Photographers set the f-number with this ring, by feel and without looking. Heights in mm from the camera's seat; angles from the ring's own stop pin.

It turns on the frame, 60.9 outside, between the rear housing's lip (63.2 outside, ending at 30.3) and a collar face at 37.4. No light may enter at the lip. Outside, 80 is the limit.

The stop pin is a bought 2.5 × 18 dowel. It points inward at height 32.1, with its tip at radius 16.6; the iris pushes on it at radius 17.6 with 0.4 N.

A 1.5 mm ball in the frame, centre on radius 29.95 and height 32, presses outward with 2.6 N. At the first setting it stands at 181.3°. The ring turns +30° and must click at 0, 3, 8.4, 13.8, 19.2, 24.6 and 30°, with no more than 0.15 N m. Outdoor use; we build 12,000 yearly.

The ring is turned from 6061-T6 and anodised bright. Its 61 mm bore has 0.1 mm of play on the frame, as do both ends. At the rear a 63.4 mm recess covers the housing's lip by 0.7 mm and shuts out light.

Seven grooves along the bore, with the ball's own radius and 0.2 mm deep, make the clicks. The ball leaves them at a 43° flank; with 15° for friction the torque is 2.6 × tan 58° × 30.5 = 127 N mm. The iris pushes back with only 0.4 × 17.6 = 7 N mm, so it cannot shift the setting.

For the fingers, a raised band of 70.4 mm has 50 milled flutes, 2 mm wide and 0.6 deep, with rounded corners. The dowel is pressed into a 2.48 mm hole centred on one flute, where the wall grips it over 4.1 mm.

CAD program (FreeCAD, mm):

```python
"""Aperture ring. Fluted outside; click notches in its bore and the hole for the preset pin."""

import math
import FreeCAD as App
import Part
from FreeCAD import Vector

RUN = 0.1
DOWEL_PRESS = 0.02
EDGE = 0.2
LEAD_IN = 0.4
HOUSING_D, HOUSING_Z = 63.2, 29.5
RING_D, RING_RIM, RING_BAND_Z, RING_LAND, RING_Z = 70.4, 68.8, 30.3, (30.7, 36.9), 37.4
RING_FLUTES = (50, 2, 0.6)
FLUTE_R = 0.75  # in the corners of the flutes
BODY_D = 61
BALL_D = 1.5
FIRST_CLICK, CLICK_STEP = 3, 5.4  # after the first click, each step is one stop
CLICKS = (0, *[FIRST_CLICK + k * CLICK_STEP for k in range(6)])  # f/3.5, 4, 5.6, 8, 11, 16, 22
RING_ENDS, LIP_Z = (HOUSING_Z + RUN, RING_Z - RUN), 30.3  # the housing's lip enters the ring as a light trap
PRESET_ANGLE, PRESET_Z, PRESET_D, PRESET_L = 153.7, 32.1, 2.5, 18
BALL_ANGLE = 335
NOTCH_DEEP = 0.2
BALL_X = BODY_D / 2 + NOTCH_DEEP - BALL_D / 2


def polar(r, angle):
    return r * math.cos(math.radians(angle)), r * math.sin(math.radians(angle))


APERTURE_RING = [
    # outside, upwards
    (RING_RIM / 2, RING_ENDS[0]),
    (RING_RIM / 2, RING_BAND_Z),
    (RING_D / 2, RING_LAND[0]),
    (RING_D / 2, RING_LAND[1]),
    (RING_RIM / 2, RING_ENDS[1]),
    # inside, downwards
    (BODY_D / 2 + LEAD_IN, RING_ENDS[1]),
    (BODY_D / 2, RING_ENDS[1] - LEAD_IN),
    (BODY_D / 2, LIP_Z + RUN + EDGE),
    (BODY_D / 2 + EDGE, LIP_Z + RUN),
    (HOUSING_D / 2 + RUN, LIP_Z + RUN),
    (HOUSING_D / 2 + RUN, RING_ENDS[0]),
]


def flutes(d, sizes):
    count, width, depth = sizes
    flute = Part.makeBox(4 * FLUTE_R, width, RING_Z, Vector(d / 2 - depth, -width / 2, 0))
    upright = [e for e in flute.Edges if abs(e.tangentAt(e.FirstParameter).z) > 0.9]
    flute = flute.makeFillet(FLUTE_R, upright)
    return [flute.rotated(Vector(0, 0, 0), Vector(0, 0, 1), k * 360 / count) for k in range(count)]


notches = [
    Part.makeCylinder(
        BALL_D / 2,
        RING_ENDS[1] - LIP_Z,
        Vector(*polar(BALL_X, BALL_ANGLE - PRESET_ANGLE - a), LIP_Z),
    )
    for a in CLICKS
]

preset_hole = Part.makeCylinder(
    (PRESET_D - DOWEL_PRESS) / 2, PRESET_L, Vector(RING_D / 2, 0, PRESET_Z), Vector(-1, 0, 0)
)

profile = [Vector(r, 0, z) for r, z in APERTURE_RING]
ring = Part.Face(Part.makePolygon(profile + profile[:1]))
ring = ring.revolve(Vector(0, 0, 0), Vector(0, 0, 1), 360)
ring = ring.cut(flutes(RING_D, RING_FLUTES)).cut(notches).cut(preset_hole).removeSplitter()

result = ring
Part.show(result)
```
